In a cycloidal reducer, each of two cranks turns at up to 1,480 rpm and drives two discs in opposed orbits of 1.25 mm radius; 3,000 are needed a year. From the plane midway between the discs at 0, needle cages of 26 × 36 × 10.5 mm roll directly on the crank at ±5.75, inside 36 mm disc bores, then come 1 mm washers at ±11 and taper bearing cones of 15 mm bore and 11 mm width from ±12. A 32-tooth gear fills 28.5 to 36.5 on the positive end, stands on the bearing cone at 23 by a hub of 15.5 mm bore, is kept on by a circlip and needs a seat timed to the orbits within 0.05 degrees, under a lid at 39; in an emergency stop each disc loads the crank with 25.6 kN, each taper bearing with up to 18 kN, and the gear with 25 N m.

Rollers running straight on the crank need a hard skin over a tough core, so it is turned from 16MnCr5, case-hardened all over and ground. In a stop the journal sees 18,000 × 6.5 / 331 = 353 MPa in bending, before the notch effect of its 0.5 mm fillet.

The two 26 mm eccentrics are one piece with the journals. A 31 mm collar, 1 mm wide, keeps the cages apart and still passes through the disc bores.

The gear sits on a stub spline of 16 teeth, 14.9 mm across, so the 15 mm bearing cone slides over it. One spline tooth for every two gear teeth puts the gear in time whichever way it goes on. A 12.7 mm neck below gives the hob its run-out.

Centre holes in both ends and a 2.5 mm index hole in the plain end clock eccentrics and spline to each other. The shaft ends at 38.5, half a millimetre under the lid.

The model, in build123d:

```python
"""Crankshaft."""

import math
from build123d import *

LEAD = 0.5
FIT = 0.01  # an m5 seat over the bore of its bearing
POINT = 140  # drill point
LAND_W = 22
ECCENTRIC = 1.25
TAPER = (15, 35, 11.75)
CONE_W = 11
CAGE = (26, 36, 10.5)
WASHER = (16.2, 33, 1)
PLANET_CLIP = (1, 14.3, 1.1, 3.6, 2.2, 1.7, 3.3)
PLANET_TEETH = 32
PLANET_W = 8
SPLINE_MODULE, SPLINE_TEETH, SPLINE_SHIFT, SPLINE_D, HOB_RUN_OUT = 0.8, PLANET_TEETH // 2, 1.25, 14.9, 6.5
SPLINE_ROOT = SPLINE_MODULE * (SPLINE_TEETH - 2.5 + 2 * SPLINE_SHIFT)
SPLINE_NECK_D = SPLINE_ROOT - 0.1
SPLINE_MAJOR = SPLINE_D + 0.2
INDEX_D, INDEX_R, INDEX_DEPTH = 2.5, 4.5, 4  # a hole in the crank's plain end, toward the upper eccentric, clocks each holding
CRANK_COLLAR_D, CRANK_COLLAR_W, CRANK_END = 31, LAND_W - 2 * CAGE[2], 2
JOURNAL_FILLET = 0.5  # it lies in the washer's bore
PLANET_HUB_H = 5.5
CONE_BACK = LAND_W / 2 + WASHER[2]  # along the crank, from its middle
JOURNAL_END = CONE_BACK + CONE_W
PLANET_LOW = JOURNAL_END + PLANET_HUB_H
CRANK_TOP = PLANET_LOW + PLANET_W + CRANK_END
CENTRE_HOLE_DEPTH = 3
HANGING = (Align.CENTER, Align.CENTER, Align.MAX)


def polar(radius, angle):
    return radius * math.cos(math.radians(angle)), radius * math.sin(math.radians(angle))


def section(*corners):
    """Half the section of a round piece, from corners (diameter, z) or (diameter, z, chamfer)."""
    with BuildSketch(Plane.XZ) as half:
        Polygon(*[(d / 2, z) for d, z, *_ in corners], align=None)
        for d, z, size in (corner for corner in corners if len(corner) == 3):
            chamfer(half.vertices().sort_by_distance((d / 2, z, 0))[0], size)
    return half.sketch


def point_length(d):
    return d / 2 / math.tan(math.radians(POINT / 2))


def blind_hole(d, depth):
    """The room of a drilled hole under z = 0, with its drill point."""
    with BuildPart() as room:
        revolve(section((0, 0), (d, 0), (d, -depth), (0, -depth - point_length(d))), Axis.Z)
    return room.part


def centre_hole():
    """The room of a 60 degree centre hole under z = 0."""
    with BuildPart() as room:
        Cone(0, CENTRE_HOLE_DEPTH * math.tan(math.radians(30)), CENTRE_HOLE_DEPTH, align=HANGING)
    return room.part


def flank(module, teeth, shift, backlash, low, high, steps=5):
    """An involute flank of 20 degrees from radius low to high, as (radius, degrees from the tooth's middle)."""
    angle = math.radians(20)
    base = module * teeth / 2 * math.cos(angle)
    half = (math.pi / 2 + 2 * shift * math.tan(angle) - backlash / module) / teeth + math.tan(angle) - angle
    first, last = (math.sqrt(max((r / base) ** 2 - 1, 0)) for r in (low, high))
    rolls = [first + (last - first) * k / steps for k in range(steps + 1)]
    return [(base * math.hypot(1, t), math.degrees(half - t + math.atan(t))) for t in rolls]


def toothed(module, teeth, shift, backlash, root=None, tip=None):
    """The outline of a gear or spline with a tooth on +x."""
    root, tip = root or module * (teeth / 2 - 1.25 + shift), tip or module * (teeth / 2 + 1 + shift)
    side, step = flank(module, teeth, shift, backlash, root, tip), 360 / teeth
    foot, top = side[0][1], side[-1][1]
    with BuildSketch() as outline:
        with BuildLine():
            for middle in (k * step for k in range(teeth)):
                for way in (-1, 1):
                    Spline(*[polar(r, middle + way * a) for r, a in side])
                    if side[0][0] > root + 0.01:
                        Line(polar(root, middle + way * foot), polar(side[0][0], middle + way * foot))
                CenterArc((0, 0), tip, middle - top, 2 * top)
                CenterArc((0, 0), root, middle + foot, step - 2 * foot)
        make_face()
    return outline.sketch


PIN_EDGE = 0.3
SPLINE_LOW = JOURNAL_END + HOB_RUN_OUT
SPLINE_NECK_LOW = SPLINE_LOW - HOB_RUN_OUT / 2  # from here a long cone, clear of the hob, rises to the journal

journal, groove = TAPER[0] + FIT, PLANET_LOW + PLANET_W
with BuildPart() as crank:
    revolve(section((0, -JOURNAL_END), (journal, -JOURNAL_END, LEAD), (journal, JOURNAL_END), (SPLINE_NECK_D, SPLINE_NECK_LOW), (SPLINE_NECK_D, SPLINE_LOW), (SPLINE_D, SPLINE_LOW),
                    (SPLINE_D, groove), (PLANET_CLIP[1], groove), (PLANET_CLIP[1], groove + PLANET_CLIP[2]),
                    (SPLINE_D, groove + PLANET_CLIP[2]), (SPLINE_D, CRANK_TOP, PIN_EDGE), (0, CRANK_TOP)), Axis.Z)
    Cylinder(CRANK_COLLAR_D / 2, CRANK_COLLAR_W)
    with Locations(*[(way * ECCENTRIC, 0, way * (LAND_W - CAGE[2]) / 2) for way in (-1, 1)]):
        Cylinder(CAGE[0] / 2, CAGE[2])
    cheeks = [face for face in crank.faces().filter_by(Plane.XY) if math.isclose(abs(face.center().Z), LAND_W / 2)]
    chamfer([face.outer_wire().edge() for face in cheeks], LEAD)
    fillet([wire.edge() for face in crank.faces().filter_by(Plane.XY).filter_by_position(Axis.Z, -CONE_BACK, CONE_BACK) for wire in face.inner_wires()], JOURNAL_FILLET)
    with BuildSketch(Plane.XY.offset(SPLINE_LOW)):
        Circle(CRANK_COLLAR_D / 2)
        add(toothed(SPLINE_MODULE, SPLINE_TEETH, SPLINE_SHIFT, 0, tip=SPLINE_MAJOR / 2), mode=Mode.SUBTRACT)
    extrude(amount=CRANK_TOP - SPLINE_LOW, dir=(0, 0, 1), mode=Mode.SUBTRACT)
    with Locations(Pos(0, 0, CRANK_TOP), Pos(0, 0, -JOURNAL_END) * Rot(180, 0, 0)):
        add(centre_hole(), mode=Mode.SUBTRACT)
    with Locations(Pos(INDEX_R, 0, -JOURNAL_END) * Rot(180, 0, 0)):
        add(blind_hole(INDEX_D, INDEX_DEPTH), mode=Mode.SUBTRACT)

result = crank.part
```
